- One flank of a toy-like truck robot; it ties board, cab, servo plate and bed together and gives the truck its look. 4,000 a year, left and right.
- Datum: floor under the axle; y to the tail, z up. Room: 150 long, 90 high.
- Wheel: 44 diameter at (0, 22), standing through this plate.
- Board: 1.6 thick, mid-height z 16.2; tabs 7 long at y −30.9 and 19 long at y 50.1. A socket 11.9 wide and 5.2 deep hangs under the rear tab and must be reachable.
- Tabs 2.5 x 10 high, reaching 2.5: (−46.55, 33.3), (−9.15, 55.3), (24.85, 42.4). The last brings 10 N down.
- The cab front, y −47.8 to −45.3, also has a lug with its top at z 68.0, to be held from moving forward.
- M3 pillars: (−25.5, 42.6), (58.4, 33.1).
- Bed hinge ear, 2.8 x 2.5, turns at (58.8, 52.25).
- Cables: a round passage of 9.6 diameter at (29.6, 29.9).

Everything this plate does is in its outline and holes, so it is laser-cut from 2.5 mm black acrylic. Being flat, one piece serves both sides.

The arch has a radius of 24.8 mm, 2.8 more than the wheel. Tab slots have 0.25 mm of play; the 10 N from the servo plate presses on 2.5 x 2.5 mm, under 2 MPa. The ear's diagonal is 3.75 mm, so it turns in a 4.2 mm hole.

A closed slot for the board would leave a strip of only 1.3 mm above the sill. I open it downward instead, as a T: lips of 1.9 mm stay under each end of the tab, and the 15.4 mm mouth at the rear lets the socket look out.

The door window's sloping top frame passes 0.25 mm above the cab front's lug and stops it from moving forward. Vents, slits and flames are there for looks.

CAD program (CadQuery, mm):

```python
"""Side plate, lying flat: X here is the truck's y, Y is its z, and the thickness runs along Z."""

import cadquery as cq

T = 2.5  # black cast acrylic; set to the measured sheet for each batch
PLAY = 0.25  # of a tab in its slot
TAB = 10
M3_HOLE = 3.2
WHEEL_R = 22
AXLE_Z = WHEEL_R
NOSE_Y, BUMPER_Y, TAIL_Y = -57, -51.2, 73.3
SILL_Z, DECK_Z, CAB_Z = 14, 61.7, 81
CAB_BACK_Y, CAB_R = -6.7, 5
SIDE_OUTLINE = [  # y, z, corner radius
    (BUMPER_Y, SILL_Z, 4), (67.6, SILL_Z, 3), (TAIL_Y, 35, 3), (TAIL_Y, 49.8, 2), (68.1, 57, 1), (62.6, 57, 0.5),
    (59.6, DECK_Z, 1), (CAB_BACK_Y, DECK_Z, 0), (CAB_BACK_Y, CAB_Z, CAB_R), (-42.2, CAB_Z, 1), (NOSE_Y, 63.5, 2),
    (NOSE_Y, 52.5, 3), (BUMPER_Y, 46.3, 1)]
ARCH_R = 24.8
WINDOW_Z0, WINDOW_Z1, WINDOW_SILL_Z = 54.5, 77.7, 56.1
DOOR_WINDOW = [(BUMPER_Y, WINDOW_SILL_Z, 0.3), (-26.9, WINDOW_SILL_Z, 1), (-26.9, WINDOW_Z1, 1), (-39.8, WINDOW_Z1, 1), (BUMPER_Y, 64.2, 1)]
SILL_NOTCHES, SILL_NOTCH_Y, SILL_NOTCH_PITCH, SILL_NOTCH_W = 7, -49.1, 3.25, 1.7
REAR_WINDOW_Y0, REAR_WINDOW_Y1 = -24.2, -14.1
VENTS, VENT_Y, VENT_PITCH, VENT_W, VENT_LEAN, VENT_Z0, VENT_Z1 = 13, -4.6, 4.8, 2.2, 3.4, 54.3, 59.2
HALF_VENT = [(-6.6, 55), (-3.6, VENT_Z1), (-6.2, VENT_Z1), (-6.6, 58.6)]
FENDER_SLIT = [(-43, 43.5), (-39, 42.6), [(-28, 48.1), (-12.2, 51.3)], (-12.2, 51.7), [(-28, 49.9), (-43, 43.5)]]
WAIST_SLIT = [(-6.4, 50), (-3, 50), (4, 50.7), (49.5, 51.6), (49.5, 51.9), (-4.4, 51.9)]
UPPER_FLAME = [(28.3, 41.2), (45, 42.8), [(37.5, 40), (31, 36.1)], (41, 33), [(55, 38.7), (69.5, 41.1)], (69.5, 41.4),
               [(55, 40), (40.6, 34.6)], (34.6, 36.5), [(44, 41.2), (54.3, 43.6)], (54.3, 43.9), [(41, 43.4), (28.3, 41.5)]]
LOWER_FLAME = [(32.8, 24), (35.8, 24), [(45, 31.4), (57, 35.9)], (57, 36.2), [(44.5, 32.3), (32.8, 24)]]
TAIL_LAMP = [(68.7, 49.6), (71, 49.6), (66.3, 55.5), (64, 55.5)]
TAIL_SLOTS, TAIL_SLOT_AT, TAIL_SLOT_STEP, TAIL_SLOT_SIZE = 3, (65, 18.4), (1, 3.5), (3, 1.8)
CABLE_HOLE_AT, CABLE_HOLE_D = (29.6, 29.9), 9.6
PILLARS = [(-25.5, 42.6), (58.4, 33.1)]
FRONT_Y, FRONT_TAB_Z = -45.3, 33.3  # inner face of the cab front
REAR_Y, REAR_TAB_Z = -10.4, 55.3  # inner face of the cab's rear wall
HINGE_Y = 58.8
HINGE_HOLE = 4.2
FLOOR_Z = 51
HINGE_Z = FLOOR_Z + T / 2
CROSS_Y, CROSS_TAB_Z = 23.6, 42.4  # front face
MOTOR_H = 10
BOARD_T = 1.6
BOARD_TOP = AXLE_Z - MOTOR_H / 2
BOARD_Z = BOARD_TOP - BOARD_T
BOARD_TABS = [(-30.9, 7, 3.4), (50.1, 19, 15.4)]  # y, length, mouth of the side plate's notch under it


def rounded(corners):
    """A polygon through (u, v, radius), T thick."""
    shape = cq.Workplane("XY").polyline([c[:2] for c in corners]).close().extrude(T)
    for u, v, radius in corners:
        if radius:
            shape = shape.edges(cq.selectors.NearestToPointSelector((u, v, T / 2))).fillet(radius)
    return shape


def rounded_rects(points, width, height, radius):
    """Rectangles with rounded corners centred on the points, T thick."""
    return cq.Workplane("XY").pushPoints(points).rect(width, height).extrude(T).edges("|Z").fillet(radius)


def slit(ring):
    """A shape bounded by lines to single points and arcs through pairs, T thick."""
    shape = cq.Workplane("XY").moveTo(*ring[0])
    for step in ring[1:]:
        shape = shape.threePointArc(*step) if isinstance(step, list) else shape.lineTo(*step)
    return shape.close().extrude(T)


def sill_corners(y0, y1):
    """Selects the upright edges on the sill line between y0 and y1."""
    return cq.selectors.BoxSelector((y0 - 0.01, SILL_Z - 0.01, 0), (y1 + 0.01, SILL_Z + 0.01, T))


plate = rounded(SIDE_OUTLINE).cut(cq.Workplane("XY").center(0, AXLE_Z).circle(ARCH_R).extrude(T))
plate = plate.edges("|Z").edges(sill_corners(-ARCH_R, ARCH_R)).fillet(2)

for y, length, mouth in BOARD_TABS:  # the board's tab slides into a T-shaped notch
    notch = (
        cq.Workplane("XY")
        .center(y, BOARD_Z + BOARD_T / 2)
        .rect(length + PLAY, BOARD_T + PLAY)
        .extrude(T)
        .union(cq.Workplane("XY").center(y, SILL_Z).rect(mouth, 2 * (BOARD_Z - SILL_Z)).extrude(T))
    )
    plate = plate.cut(notch)
    plate = plate.edges("|Z").edges(sill_corners(y - mouth / 2, y + mouth / 2)).fillet(0.8)

tab_slots = (
    cq.Workplane("XY")
    .pushPoints([(FRONT_Y - T / 2, FRONT_TAB_Z), (REAR_Y + T / 2, REAR_TAB_Z), (CROSS_Y + T / 2, CROSS_TAB_Z)])
    .rect(T + PLAY, TAB + PLAY)
    .extrude(T)
)
pillar_holes = cq.Workplane("XY").pushPoints(PILLARS).circle(M3_HOLE / 2).extrude(T)
hinge_hole = cq.Workplane("XY").center(HINGE_Y, HINGE_Z).circle(HINGE_HOLE / 2).extrude(T)
cable_hole = cq.Workplane("XY").center(*CABLE_HOLE_AT).circle(CABLE_HOLE_D / 2).extrude(T)
plate = plate.cut(tab_slots).cut(pillar_holes).cut(hinge_hole).cut(cable_hole)

# cab windows; the door's has a toothed sill
plate = plate.cut(rounded(DOOR_WINDOW))
plate = plate.cut(rounded_rects(
    [(SILL_NOTCH_Y + k * SILL_NOTCH_PITCH, WINDOW_SILL_Z) for k in range(SILL_NOTCHES)],
    SILL_NOTCH_W, 2 * (WINDOW_SILL_Z - WINDOW_Z0), 0.3))
plate = plate.cut(rounded_rects(
    [((REAR_WINDOW_Y0 + REAR_WINDOW_Y1) / 2, (WINDOW_Z0 + WINDOW_Z1) / 2)],
    REAR_WINDOW_Y1 - REAR_WINDOW_Y0, WINDOW_Z1 - WINDOW_Z0, 1))

# slanted vents, slits and tail lamps
vent = slit([(0, VENT_Z0), (VENT_W, VENT_Z0), (VENT_W + VENT_LEAN, VENT_Z1), (VENT_LEAN, VENT_Z1)])
for k in range(VENTS):
    plate = plate.cut(vent.translate((VENT_Y + k * VENT_PITCH, 0, 0)))
for ring in (HALF_VENT, FENDER_SLIT, WAIST_SLIT, UPPER_FLAME, LOWER_FLAME, TAIL_LAMP):
    plate = plate.cut(slit(ring))
plate = plate.cut(rounded_rects(
    [(TAIL_SLOT_AT[0] + k * TAIL_SLOT_STEP[0], TAIL_SLOT_AT[1] + k * TAIL_SLOT_STEP[1]) for k in range(TAIL_SLOTS)],
    *TAIL_SLOT_SIZE, 0.4))

result = plate
```
